Design the lower half of a toy robot's hollow right forearm, which closes against the upper half on the plane z = 0; the elbow is the origin and x runs toward the hand. The upper arm lies in that plane, 120° from +x toward +y: between 2.8 and 6.6 mm from the origin its neck is 10.4 by 8.6 mm with rounded corners, the longer side 16° off the closing direction, with a 13.4 mm flange inboard of it and outboard a tube that starts at 12.6 mm and widens by 0.2 mm per millimetre, and it must not turn. At the hand a muzzle 23 mm across is held by a flange 24.6 mm across and 1.4 mm thick, whose front stands at x = 47.4, and by a tab 2 mm wide behind it at +y; the upper half brings 4.8 mm screw bosses at (11, -8) and (34, -7), which reach 1 mm past the parting and take 2.3 x 8 mm tapping screws, two lamp leads run through, a child may load the muzzle's tip, 56 mm from the elbow, with 40 N, and 100,000 are made a year.

Two interfaces decide this half: a neck that must not turn and a muzzle that must not fall out. Both are trapped when the halves close, so neither needs a screw of its own.

The shell is ABS, 1.6 mm thick, egg-shaped and up to 17.8 mm in radius, which leaves room for leads and screws. Across the elbow stands a seat about 3.4 mm thick, cut to the neck's flats with 0.02 mm of clearance. Because the neck lies 16° askew, the seat opens toward the parting along the closing direction. At 40 N × 56 mm the elbow sees up to 2.2 N m. I expect the seat's edges to bed in before that, so this is the place to test. About the neck's own axis the load is 40 N × 48 mm, or 1.9 N m. Turned one way, each half stops the neck with little more than its short flat: about 25 mm³ × 45 MPa, so it yields from 1.1 N m, or 23 N at the tip. The flats alone, then, would let the neck turn below the 40 N it must bear. So the neck is solvent-cemented into this half's seat and, as I ask of the upper half's designer, into that half's too, since the upper arm is also ABS. Even if the flats take nothing, the cement sees 1.9 N m / (90 mm² × 4.7 mm from the axis), or about 4.5 MPa. ABS itself shears at about 26 MPa, and a sound solvent joint reaches half of that or more, so the neck holds. The screws keep the halves shut while the cement dries.

At the hand a rib stands 0.2 mm behind the muzzle's flange, and the narrowing wall ahead of it keeps the muzzle from coming out. A notch in the rib takes half of the tab. The screws enter from below through sunk wells, so the visible top stays clean.

The model, in CadQuery:

```python
"""Right forearm bottom."""

import math
import cadquery as cq

WALL = 1.6
DRAFT = 1.5
CORE_DRAFT = 0.7  # ribs, bosses and bores
CLEAR_D, BOSS_D = 2.5, 4.8
WELL_D, TUBE_D = 5.2, 7.6
REGISTER, WELL_FLOOR = 1, 1.6
ARM_SPREAD, ARM_L = 38, 29
ARM_D, ARM_END_D = 15.4, 12.6
ARM_NECK = (10.4, 8.6)
ARM_NECK_R = 1.6
ARM_NECK_AT = (22.4, 26.2)
ARM_TAPER_AT = 8
ARM_PLATE_AT = (-6, -3)
FOREARM_AIM = (8.5, 33)  # degrees outward and downward
FOREARM = [(-10.4, 2.4), (-8.4, 6.8), (-0.5, 12.6), (8, 15.8), (17, 17.4), (25, 17.8), (33, 17), (42, 15.5), (49, 13.6)]  # along, radius
FOREARM_SCREWS = [(11, -8), (34, -7)]
MUZZLE_D = 23
MUZZLE_KEY = (1, 10.2, 11.6)  # half width and radii of the tab that keeps it from turning
FOREARM_SEAMS = (21.2, 23)
DEEP = 22  # below the whole forearm


def tan(degrees):
    return math.tan(math.radians(degrees))


def polar(r, degrees):
    return r * math.cos(math.radians(degrees)), r * math.sin(math.radians(degrees))


def turned(profile, centre=(0, 0)):
    """A profile of (radius, height), revolved about a vertical axis."""
    return cq.Workplane("XZ", origin=(*centre, 0)).polyline(profile).close().revolve(360, (0, 0, 0), (0, 1, 0))


def slab(x0, x1, top=0):
    """A slab across the forearm, x0 to x1 at the parting, which widens downward by its draft."""
    rate = tan(CORE_DRAFT)
    profile = [(x0 - DEEP * rate, -DEEP), (x1 + DEEP * rate, -DEEP), (x1 - top * rate, top), (x0 + top * rate, top)]
    return cq.Workplane("XZ").polyline(profile).close().extrude(25, both=True)


def even(rows, count):
    """Rows at even steps, on curves that pass through the given ones and never overshoot them; each comes with its slope."""
    steps = [math.hypot(b[0] - a[0], b[1] - a[1]) for a, b in zip(rows, rows[1:])]
    rates = [[(q - p) / h for p, q in zip(a, b)] for a, b, h in zip(rows, rows[1:], steps)]
    slopes = [rates[0], *([2 * p * q / (p + q) if p * q > 0 else 0 for p, q in zip(a, b)] for a, b in zip(rates, rates[1:])), rates[-1]]
    marks, out = [sum(steps[:k]) for k in range(len(rows))], []
    for i in range(count):
        s = i * marks[-1] / (count - 1)
        k = max(j for j in range(len(steps)) if marks[j] <= s)
        t, h = (s - marks[k]) / steps[k], steps[k]
        out.append([(1 + 2 * t) * (1 - t) ** 2 * a + t * (1 - t) ** 2 * h * p + t * t * (3 - 2 * t) * b + t * t * (t - 1) * h * q
                    for a, b, p, q in zip(rows[k], rows[k + 1], slopes[k], slopes[k + 1])])
    near = [(out[max(k - 1, 0)], out[min(k + 1, count - 1)]) for k in range(count)]
    return [(row, (b[1] - a[1]) / (b[0] - a[0])) for row, (a, b) in zip(out, near)]


def egg(grow=0):
    """The lower half of the forearm's round body, grown or shrunk all round. It reaches a little past its parting."""
    sections = []
    for (x, r), slope in even(FOREARM, 12):
        reach = grow / math.hypot(1, slope)
        y, z = polar(r + reach, 10)
        section = cq.Workplane("YZ", origin=(x - slope * reach, 0, 0))
        sections.append(section.moveTo(y, z).threePointArc((0, -r - reach), (-y, z)).close().val())
    return cq.Workplane(obj=cq.Solid.makeLoft(sections))


def pad(x0, half0, x1, half1, top, deep):
    """An armour pad whose flanks are bevelled to leave the mould. Its half width runs from half0 at x0 to half1 at x1."""
    slope, levels = (half1 - half0) / (x1 - x0), []
    for d in (0, deep):
        reach = d * tan(20) - 0.1
        bevel = d * tan(47) * math.hypot(1, slope)
        a, b = x0 - reach, x1 + reach
        u, v = half0 - slope * reach + bevel, half1 + slope * reach + bevel
        levels.append([(a, -u, top - d), (b, -v, top - d), (b, v, top - d), (a, u, top - d)])
    upper, lower = levels
    sides = [[upper[k - 1], upper[k], lower[k], lower[k - 1]] for k in range(4)]
    faces = [cq.Face.makeFromWires(cq.Wire.makePolygon([cq.Vector(*p) for p in points], close=True)) for points in (upper, lower, *sides)]
    return cq.Workplane(obj=cq.Solid.makeSolid(cq.Shell.makeShell(faces)))


def upper_arm_plane():
    """The upper arm as the forearm sees it: along z from the shoulder to the elbow.

    The forearm runs along x from the elbow, and the upper arm lies in the parting, toward +y.
    """
    down, out = polar(1, ARM_SPREAD)
    arm = cq.Plane(cq.Vector(0, 0, 0), cq.Vector(-down, 0, out), cq.Vector(-out, 0, -down))
    outward, downward = FOREARM_AIM
    level, down = polar(1, downward)
    ahead, out = polar(level, outward)
    aim = cq.Vector(-out, -ahead, -down)
    forearm = cq.Plane(arm.zDir * ARM_L, aim, arm.zDir.cross(aim))
    return cq.Plane(
        forearm.toLocalCoords(arm.origin),
        forearm.toLocalCoords(forearm.origin + arm.xDir),
        forearm.toLocalCoords(forearm.origin + arm.zDir),
    )


def upper_arm_tube(grow=0):
    start = ARM_PLATE_AT[1] - 0.5
    return turned([(0, start), (ARM_D / 2 + grow, start), (ARM_D / 2 + grow, ARM_TAPER_AT),
                   (ARM_END_D / 2 + grow, ARM_NECK_AT[0] - 0.3), (0, ARM_NECK_AT[0] + 0.3)])


def upper_arm_neck(grow, pull):
    """The neck's seat in the forearm's half, which opens toward the parting, against the pull."""
    u, v = ARM_NECK[0] / 2 - ARM_NECK_R, ARM_NECK[1] / 2 - ARM_NECK_R
    first, middle, last = cq.Vector(-u, -v, 0), cq.Vector(-u, v, 0), cq.Vector(u, v, 0)
    skew = pull.cross(cq.Vector(0, 0, 1)) * tan(DRAFT)
    corners = [first, middle, last, last + (skew - pull) * 12, first - (skew + pull) * 12]
    low, high = ARM_NECK_AT[0] - 1, ARM_NECK_AT[1] + 0.9
    return (
        cq.Workplane("XY", origin=(0, 0, low))
        .polyline([(p.x, p.y) for p in corners]).close()
        .offset2D(ARM_NECK_R + grow)
        .extrude(high - low)
    )


def tube(at):
    return turned([(0, 0), (TUBE_D / 2, 0), (TUBE_D / 2 + DEEP * tan(CORE_DRAFT), -DEEP), (0, -DEEP)], at)


def well(at):
    """What a screw's tube lacks: the seat for the boss, the screw's hole and the well for its head."""
    seat, floor = -REGISTER, -REGISTER - WELL_FLOOR
    mouth = WELL_D / 2 + (DEEP + floor) * tan(CORE_DRAFT)
    return turned([(0, 1), (BOSS_D / 2 + 0.2, 1), (BOSS_D / 2 + 0.08, seat), (CLEAR_D / 2, seat), (CLEAR_D / 2, floor),
                   (WELL_D / 2, floor), (mouth, -DEEP), (0, -DEEP)], at)


end = FOREARM[-1][0]
shell = egg()
floor = egg(-0.4)
for x in FOREARM_SEAMS:
    shell = shell.cut(slab(x, x + 0.6, 4).cut(floor))

flange = (
    cq.Workplane("XZ")
    .polyline([(end - 1, 0), (end - 1, 13.1), (end + 0.6, 13.1), (end + 1.2, 12.4), (end + 1.2, 0)]).close()
    .revolve(360, (0, 0, 0), (1, 0, 0))
)
shell = (
    shell.union(flange)
    .union(pad(32, 2.6, 40, 1.8, 17.9, 4.6).rotate((0, 0, 0), (1, 0, 0), -135))
    .union(pad(26, 2.2, 36, 2.2, 18.2, 4.4).rotate((0, 0, 0), (1, 0, 0), -225))
    .intersect(cq.Workplane("XY", origin=(0, 0, -50)).box(200, 100, 50, centered=(True, True, False)))
    .cut(egg(-WALL))
)

arm = upper_arm_plane()
mouth = cq.Workplane("YZ", origin=(end - 2.5, 0, 0)).circle((MUZZLE_D + 0.2) / 2).extrude(5.5)
shell = shell.cut(upper_arm_tube(0.08).val().moved(cq.Location(arm))).cut(mouth)

# The seat of the upper arm, whose neck is solvent-cemented into both halves, the screws' bosses and the rib behind the muzzle's flange
way = arm.zDir
pull = arm.toLocalCoords(arm.origin + cq.Vector(0, 0, -1))
seat = (
    slab(ARM_L - ARM_NECK_AT[1] + 0.2, ARM_L - ARM_NECK_AT[0] - 0.2)
    .intersect(slab(-20, 20).rotate((0, 0, 0), (0, 0, 1), 90))
    .rotate((0, 0, 0), (0, 0, 1), math.degrees(math.atan2(-way.y, -way.x)))
    .cut(upper_arm_neck(0.02, pull).val().moved(cq.Location(arm)))
)
key_top, key_floor, key_reach = 1, -MUZZLE_KEY[0] - 0.05, MUZZLE_KEY[2] + 0.2
keyway = (
    cq.Workplane("YZ", origin=(30, 0, 0))
    .polyline([(0, key_top), (key_reach, key_top), (key_reach - (key_top - key_floor) * tan(DRAFT), key_floor), (0, key_floor)]).close()
    .extrude(25)
)
muzzle_rib = (
    slab(end - WALL - 2.9, end - WALL - 1.6)
    .cut(cq.Workplane("YZ", origin=(30, 0, 0)).circle(19 / 2).extrude(25))
    .cut(keyway)
)
inside = egg(-WALL / 2)
for rib in (seat, *(tube(at) for at in FOREARM_SCREWS), muzzle_rib):
    shell = shell.union(rib.intersect(inside))
for at in FOREARM_SCREWS:
    shell = shell.cut(well(at))

result = shell
```
